Design the left half of the helmet round a toy robot's face module, which is 56 mm wide, reaches 18 mm above and 24 mm below the eyes and is tipped down 22°. From the point midway between the eyes, the module has two tabs on this side, 5 × 1.8 mm and reaching 32.3 mm out from the middle, at 9 mm back and 14.5 mm up and at 17.4 mm back and 5.9 mm down; the right half brings 3.6 mm spigots, 1.2 mm long, with 2 mm screws that enter this half by 7 mm, at 18 mm back and 17.6 mm up and at 28 mm back and 4.6 mm up; a crest has a 4 mm vertical peg 9 mm left and 10 mm back. A lead drops behind the neck, whose top is 27.4 mm down and over which the head turns 60° each way; lifting the robot by its head puts 3 N on each tab. 10,000 a year.

The screws already enter from the right, so no screw shows on this half. It is moulded in ABS with 2 mm walls and parts on the head's middle plane, where the dome is widest open to the core.

Two lumps inside the flank have slots that fit the face's tabs. Closing the halves traps the tabs, so the face needs no screws of its own here. Two posts run in from the side wall to the middle plane and taper from 5.6 to 4.9 mm. Each has a 3.7 mm recess for a spigot, which lines up the halves, and a pilot hole of about 1.6 mm in which the screw forms its thread. Solid beyond that hole, which ends 8 mm in, the posts would be over 5 mm thick on a 2 mm wall and leave sink marks outside. So each has a well from outside, 3.2 mm across at its mouth, tapering by 0.6° a side and ending 10 mm from the middle plane; that leaves 1.2 mm round it.

The front opening funnels outwards from the face, so the rim stands ahead of the eyes without covering them. Beside the face, though, a part left solid between funnel and flank would be 2.8 mm thick at the rim and 5.4 mm at the face, and would sink there too. So the funnel's side is cut back to leave a 2 mm skin, and a ledge that closes the gap beside the face, only 1.2 mm thick so that it leaves no sink mark itself. The right half's designer is asked for the same cut, so that both sides of the face match. The lower edge stays 1.6 mm above the neck as the head turns. The back is open from 7.4 mm below the eyes for the lead. The side runs on behind as an ear fin, a single 2 mm skin.

CAD program (build123d, mm):

```python
"""Helmet left: x runs back, y up from the floor and z to the robot's left; the point midway between the eyes is at (-39, 306.4, 0)."""

import math
from build123d import *

ADD, CUT, KEEP, ASIDE = Mode.ADD, Mode.SUBTRACT, Mode.INTERSECT, Mode.PRIVATE
DRAFT = 0.6
SLOPE = math.tan(math.radians(DRAFT))
WALL = 1.8
P = 10
GRIP = 0.08
EYES, FACE_TILT = (0, -39, 306.4), 22
FACE_HALF = 28
FACE_TOP = 18
FACE_DEPTH = 13
FACE_TABS = (10, -12)
HELMET_HALF, HELMET_RIM, HELMET_EDGE, HELMET_Z = 35.4, 32.6, 12.5, 280.6
ROOF = ((-70, 325.6), (-38, 335.8, 30), (-12, 335.8, 24), (22, 280))
BROW, CHEEK = (-57.2, 329.7), (-37.4, HELMET_Z)
NAPE = (10, 299)  # the back is open under it
FIN = ((12, HELMET_Z - 0.6), (29, 289, 9), (40, 317, 1), (14, 317, 1))
HELMET_POSTS = ((-21, 324), (-11, 311))
HELMET_SPIGOT = 3.6
CREST_PEG = (9, -29)


def polar(r, degrees, centre=(0, 0)):
    return centre[0] + r * math.cos(math.radians(degrees)), centre[1] + r * math.sin(math.radians(degrees))


ACROSS = Plane((0, 0, 0), x_dir=(0, 1, 0), z_dir=(1, 0, 0))  # sketches y and z, extrudes along x
FACE = Plane(EYES, x_dir=(1, 0, 0), z_dir=(0, -math.cos(math.radians(FACE_TILT)), -math.sin(math.radians(FACE_TILT))))


def outline(*corners):
    """A polygon; a corner's third number is its radius."""
    with BuildSketch() as sketch:
        area = sum(a[0] * b[1] - a[1] * b[0] for a, b in zip(corners, corners[1:] + corners[:1]))
        Polygon(*[c[:2] for c in corners[:: 1 if area > 0 else -1]], align=None)
        for x, y, radius in (c for c in corners if len(c) > 2 and c[2]):
            fillet(sketch.vertices().sort_by_distance((x, y, 0))[0], radius)
    return sketch.sketch


def rect(x0, x1, y0, y1, radius=0):
    return outline((x0, y0, radius), (x1, y0, radius), (x1, y1, radius), (x0, y1, radius))


def pads(width, height, radius=0, spots=((0, 0),)):
    return Sketch([(Pos(*spot) * rect(-width / 2, width / 2, -height / 2, height / 2, radius)).face() for spot in spots])


def prism(sketch, z0, z1, mode=ADD, draft=DRAFT, plane=Plane.XY):
    """Extrudes a sketch from z0, where it has its size, to z1; it narrows on the way by the draft."""
    start, way, solids = plane.offset(z0), plane.z_dir * (z1 - z0), []
    for face in sketch.faces():
        solid = Solid.extrude(start * face, way)
        if draft:
            walls = [f for f in solid.faces() if abs(f.normal_at().dot(plane.z_dir)) < 0.5]
            solid = solid.draft(walls, Plane(start.origin, z_dir=way), draft)
        solids.append(solid)
    return solids if mode == ASIDE else add(solids, mode=mode)


def block(sketch, z0, z1, mode=ADD, plane=Plane.XY):
    """The same without draft, for trimming and for shallow lines."""
    return prism(sketch, z0, z1, mode, 0, plane)


def turned(profile, planes=(Plane.XY,), mode=ADD):
    """Revolves a profile of (diameter, z) about the z axis of each plane."""
    rim = [(d / 2, 0, z) for d, z in profile]
    solid = Solid.revolve(Face(Wire.make_polygon([(0, 0, rim[0][2]), *rim, (0, 0, rim[-1][2])])), 360, Axis.Z)
    solids = [plane * solid for plane in planes]
    return solids if mode == ASIDE else add(solids, mode=mode)


def at(spots, z=0, way=1):
    return [Plane((*spot, z), x_dir=(1, 0, 0), z_dir=(0, 0, way)) for spot in spots]


def posts(d, spots, z0, z1, mode=ADD):
    """Round bosses or cored holes, d across at z0 and drafted toward z1."""
    return turned([(d, z0), (d - 2 * SLOPE * abs(z1 - z0), z1)], at(spots), mode)


def lying(origin, way):
    """A plane whose z runs along way and whose x points along the part's z, to the robot's left."""
    return Plane(origin, x_dir=(0, 0, 1), z_dir=way)


def carried(place, plane):
    return Plane(place * plane.location)


def lofted(sections, planes):
    return Solid.make_loft([(plane * section).face().outer_wire() for section, plane in zip(sections, planes)], ruled=True)


def seam(points):
    """A line 0.6 wide through the points."""
    return outline(*[(x - 0.3, y + 0.15) for x, y in points], *[(x + 0.3, y - 0.15) for x, y in points[::-1]])


def on_side(y, z):
    """A point of the face's side view, on the robot's."""
    p = FACE.from_local_coords((0, y, z))
    return p.Y, p.Z


def roof_line(lower=0.0):
    """The helmet's crown, seen from the side, or a line that much under it."""
    shape = outline(*ROOF, (ROOF[-1][0], 260), (ROOF[0][0], 260))
    return shape if not lower else Face(shape.face().outer_wire().offset_2d(-lower, kind=Kind.INTERSECTION))


def dome(wall=0.0):
    """In the helmet's coordinates x and y are the robot's y and z, and z points to its left."""
    with BuildPart() as body:
        prism(roof_line(wall), -2, HELMET_HALF - wall, draft=1)
        fillet([e for e in body.faces().sort_by(Axis.Z)[-1].edges() if e.center().Y > 300], HELMET_EDGE - wall)
    return body.part


def jaw(front, under, radius):
    """The line of rim and cheek, moved back by front and up by under."""
    lean = math.tan(math.radians(FACE_TILT))
    return outline((BROW[0] + front - 20 * lean, BROW[1] + 20), (CHEEK[0] + front - under * lean, CHEEK[1] + under, radius), (60, CHEEK[1] + under), (60, BROW[1] + 20))


def flank(wall=0.0):
    """Bevels the helmet's side toward rim and cheek."""
    if wall:
        rows = ((-3, -22, -9, 24), (HELMET_RIM - 4.2, -21, -8, 23), (HELMET_HALF - wall + 0.1, 21, 11, 8))
    else:
        rows = ((-3, -0.8, -0.6, 17), (HELMET_RIM, 0, 0, 16), (HELMET_HALF + 0.1, 21, 11, 8))
    return lofted([jaw(*row[1:]) for row in rows], [Plane.XY.offset(row[0]) for row in rows])


def visor(more=0.0):
    """The funnel from the rim down to the face."""
    rows = ((12, 30.5, 28.2, 8.5), (-0.6, FACE_HALF + 0.2, FACE_TOP + 0.3, 7))
    sections = [outline((-4, -50), (w + more, -50), (w + more, top + more, r), (-4, top + 0.9 + more)) for _, w, top, r in rows]
    return lofted(sections, [carried(ACROSS.location.inverse(), FACE.offset(row[0])) for row in rows])


def fin_outline():
    return outline((-60, HELMET_Z - 1), *FIN, (NAPE[0] + 0.8, NAPE[1] + WALL, 1), (-60, NAPE[1] + WALL))


def helmet_half():
    (y, z), low = NAPE, HELMET_Z - 2 * P
    with BuildPart() as half:
        add(dome() & block(rect(-100, 100, z + 0.5, 400), -9, 40, ASIDE)[0])
        prism(fin_outline(), HELMET_HALF, -2, draft=-DRAFT)
        add(flank(), mode=KEEP)
        block(pads(300, 900), -9, 0, CUT)
        behind = outline(on_side(60, 0.2), on_side(30, 0.2), on_side(30, 10.2), on_side(21.4, 0.2), on_side(-60, 0.2), (y, low), (y, 350))
        add(dome(2) & flank(2) & prism(behind, -2, 40, ASIDE)[0], mode=CUT)
        add(flank(2) & prism(outline((-8, low), (70, low), (70, 330), (y, 330), (y, z), (-8, z)), -1, HELMET_HALF - 2, ASIDE)[0], mode=CUT)
        add(visor(), mode=CUT)
        ahead = outline(on_side(-40, 0.9), on_side(19.4, 0.9), on_side(29.7, 14), on_side(-40, 14))
        add(dome(2) & Pos(0, 0, -0.3) * flank(2) & prism(ahead, 20, 40, ASIDE)[0], mode=CUT)  # leaves a skin of 2 beside the face, and a ledge 1.2 thick
        block(outline((15, 315.6), (41, 315.6), (40.6, 314.6), (14.6, 314.6)), HELMET_HALF - 0.6, 40, CUT)
        add(block(seam([(-3, HELMET_Z - 1), (3, 292)]), 20, 40, ASIDE)[0] - Pos(0, 0, -0.3) * flank(), mode=CUT)
        for tab in FACE_TABS:
            plane = Plane((*on_side(tab, -FACE_DEPTH - WALL / 2), 0), x_dir=(*polar(1, FACE_TILT), 0), z_dir=(0, 0, 1))
            prism(pads(4.4, 8, 1), HELMET_HALF - 1.6, FACE_HALF + 0.2, plane=plane)
            prism(pads(WALL - GRIP / 2, 5 - GRIP / 2), FACE_HALF + 4.6, FACE_HALF, CUT, -DRAFT, plane)
        turned([(4, 330), (4, 340)], [lying((CREST_PEG[1], 0, CREST_PEG[0]), (0, 1, 0))], CUT)
    return half.part


with BuildPart() as half:
    add(helmet_half())
    posts(5.6, HELMET_POSTS, HELMET_HALF - 1.7, 0)
    turned([(HELMET_SPIGOT + 0.1, 0), (HELMET_SPIGOT + 0.1, 1.4), (1.66, 1.4), (1.52, 8)], at(HELMET_POSTS), CUT)
    posts(3.2, HELMET_POSTS, HELMET_HALF + 0.1, 10, CUT)  # wells from outside, with 1.2 round them

result = half.part
```
